In four places a training cell's frame needs a level member between two upright posts whose facing sides stand 946 mm apart. Each facing side is 40 mm wide and has a slot on its centreline, 20 mm from the outer face: 8.4 mm wide through lips 4.3 mm thick, then 19.6 mm wide, 9.5 mm deep in all and open at the top, with a 7 mm hole through the post for a 5 mm key on the member's own axis. The member must be fitted from above and tightened from outside the post, carry a person leaning with 500 N at mid-length, and stay presentable in dry classrooms; 400 are needed a year.

A 40 × 40 mm slot profile in 6063-T6 matches the post's face and needs only a saw cut at 946 mm and a thread in each end. Its second moment is about 11 cm⁴. With 500 N in the middle the moment is 500 × 946 / 4 = 118 N m, which gives about 22 MPa and 1.2 mm of sag, so a deeper section isn't needed.

The profile's 6.8 mm core is already the tapping size for M8. It is tapped 20 mm deep at both ends. An M8 × 20 button screw then has 15.7 mm of thread beyond the post's lip, and its 4.4 mm head runs in the 5.2 mm behind the lip. The rail slides down with its screws in place, and the key reaches them through the post. Anodising keeps hands and bench dirt from marking it.

The model, in build123d:

```python
"""Long rail."""

from functools import cache
from typing import NamedTuple
from build123d import *

DOWN = (Align.CENTER, Align.CENTER, Align.MAX)
WAYS = {"+X": (1, 0, 0), "-X": (-1, 0, 0), "+Y": (0, 1, 0), "-Y": (0, -1, 0), "+Z": (0, 0, 1), "-Z": (0, 0, -1)}
PITCH = {3: 0.5, 4: 0.7, 5: 0.8, 6: 1, 8: 1.25, 10: 1.5, 12: 1.75, 16: 2}
TAP_DRILL = {3: 2.5, 4: 3.3, 5: 4.2, 6: 5, 8: 6.8, 10: 8.5, 12: 10.2, 16: 14}
CLEARANCE = {3: 3.4, 4: 4.5, 5: 5.5, 6: 6.6, 8: 9, 10: 11}
RUN_OUT = 2.5  # pitches of drilled hole under a blind thread
BOTH = (-1, 1)


def facing(way, x=0, y=0, z=0):
    """A place whose z axis points that way."""
    return Location(Plane((x, y, z), x_dir=(0, 1, 0) if way[1] == "X" else (1, 0, 0), z_dir=WAYS[way]))


class Holes(NamedTuple):
    """Like holes: their mouths, with z out of the metal. head is a counterbore (d, depth) or a countersink (d,)."""
    at: list
    d: float
    depth: float
    kind: str = "drill"
    blind: bool = False
    head: tuple = ()
    pitch: float = 0


def tapped(at, screw, depth, blind=False, pitch=0):
    return Holes(at, screw, depth, "tap", blind, pitch=pitch or PITCH[screw])


def core_drill(holes):
    """Diameter and full depth of the drilled hole that is then tapped or reamed."""
    if holes.kind == "tap":
        return TAP_DRILL[holes.d] if holes.pitch == PITCH.get(holes.d) else holes.d - holes.pitch, holes.depth + RUN_OUT * holes.pitch * holes.blind
    return (round(holes.d - 0.2, 1), holes.depth + holes.blind) if holes.kind == "ream" else (holes.d, holes.depth)


def cut_holes(*patterns):
    for holes in patterns:
        with Locations(*holes.at):
            Cylinder(holes.d / 2, holes.depth, align=DOWN, mode=Mode.SUBTRACT)
            if holes.blind and holes.kind in ("tap", "ream"):
                d, depth = core_drill(holes)
                Cylinder(d / 2, depth, align=DOWN, mode=Mode.SUBTRACT)
            if len(holes.head) == 2:
                Cylinder(holes.head[0] / 2, holes.head[1], align=DOWN, mode=Mode.SUBTRACT)
            elif holes.head:
                Cone(0, holes.head[0] / 2, holes.head[0] / 2, align=DOWN, mode=Mode.SUBTRACT)


WIDTH = 1200
DEPTH = 1100
CORNER = 105
POST_FACE = 22
PROFILE, SLOT, LIP, SLOT_DEPTH, CORE, END_TAP, KEY_HOLE = 40, 8.4, 4.3, 12.8, 6.8, 20, 7
OPENING = WIDTH - 2 * (CORNER + POST_FACE)
SIDE_OPENING = DEPTH - 2 * (CORNER + POST_FACE)
CORNER_RAIL, BEARER, BEARER_Y = 104, WIDTH - 2 * PROFILE, 140
RAIL_SLOT = [(SLOT / 2, 0), (SLOT / 2, LIP), (10.2, LIP), (10.2, 8), (5.4, SLOT_DEPTH)]
BEAM_VOID = [(7.3, -17.5), (8, -10.2), (12.8, -5.4), (12.8, 5.4), (8, 10.2), (7.3, 17.5)]


def both_halves(half):
    return Polygon(*half, *[(-x, y) for x, y in half[::-1]], align=None, mode=Mode.SUBTRACT)


def cores(cells):
    return [(k - (cells - 1) / 2) * PROFILE for k in range(cells)]


@cache
def rail_section(cells, closed=False):
    half = PROFILE / 2
    with BuildSketch() as section:
        RectangleRounded(PROFILE, cells * PROFILE, 3)
        for y in cores(cells):
            with Locations((0, y)):
                Circle(CORE / 2, mode=Mode.SUBTRACT)
            for s in BOTH:
                with Locations(Location((s * half, y), (0, 0, s * 90))):
                    both_halves(RAIL_SLOT[2:] if closed and s < 0 else RAIL_SLOT)
        with Locations(Location((0, -cells * half)), Location((0, cells * half), (0, 0, 180))):
            both_halves(RAIL_SLOT)
        with GridLocations(30, cells * PROFILE - 10, 2, 2):
            Circle(3, mode=Mode.SUBTRACT)
        if cells == 2:
            with Locations(Rot(0, 0, 90)):
                both_halves(BEAM_VOID)
    return section.sketch


def end_threads(length, cells):
    return tapped([facing(way, s * length / 2, 0, z) for way, s in (("-X", -1), ("+X", 1)) for z in cores(cells)], 8, END_TAP)


def cross_holes(spots, d, cells=1):
    return Holes([facing("+Y", x, PROFILE / 2, z) for x in spots for z in cores(cells)], d, PROFILE)


def rail(length, cells, *holes, closed=False):
    """Along x, about its middle."""
    with BuildPart() as bar:
        extrude(Plane.YZ * rail_section(cells, closed), amount=length / 2, both=True)
        cut_holes(*holes)
    return bar.part


DRAWER_W = 920
DRAWER_DEPTH = 570
DRAWER_OUT = 530
DRAWER_SIDE = 1055
SLIDE_SCREW_GROUPS, SLIDE_SCREW_PITCH = (120, 470), 30  # three screws at each end of a runner, from the cell's front with the drawer out
SLIDE_SCREWS = [y + k * SLIDE_SCREW_PITCH for y in SLIDE_SCREW_GROUPS for k in (-1, 0, 1)]
RACK_H = 430
DRAWER_SIDE_Y = DRAWER_SIDE / 2 - DRAWER_OUT
DRAWER_CROSS_Y = (PROFILE / 2 - DRAWER_OUT, DRAWER_DEPTH - PROFILE / 2 - DRAWER_OUT)
RAILS = {
    "front_plinth": (OPENING, 2, end_threads(OPENING, 2)),
    "long_beam": (OPENING, 2, end_threads(OPENING, 2)),
    "side_beam": (SIDE_OPENING, 2, end_threads(SIDE_OPENING, 2), cross_holes((-BEARER_Y, BEARER_Y), KEY_HOLE, 2)),
    "bearer": (BEARER, 2, end_threads(BEARER, 2)),
    "corner_beam": (CORNER_RAIL, 2),
    "long_rail": (OPENING, 1, end_threads(OPENING, 1)),
    "side_rail": (SIDE_OPENING, 1, end_threads(SIDE_OPENING, 1)),
    "corner_rail": (CORNER_RAIL, 1),
    "drawer_cross_rail": (DRAWER_W - 2 * PROFILE, 1, end_threads(DRAWER_W - 2 * PROFILE, 1)),
    "drawer_side_rail": (DRAWER_SIDE, 1, cross_holes([y - DRAWER_SIDE_Y for y in DRAWER_CROSS_Y], KEY_HOLE), cross_holes([y - DRAWER_SIDE_Y for y in SLIDE_SCREWS], CLEARANCE[4])),
    "rack_post": (RACK_H, 2, end_threads(RACK_H, 2)),
}


@cache
def make_long_rail():
    return rail(*RAILS["long_rail"])


result = make_long_rail()
```
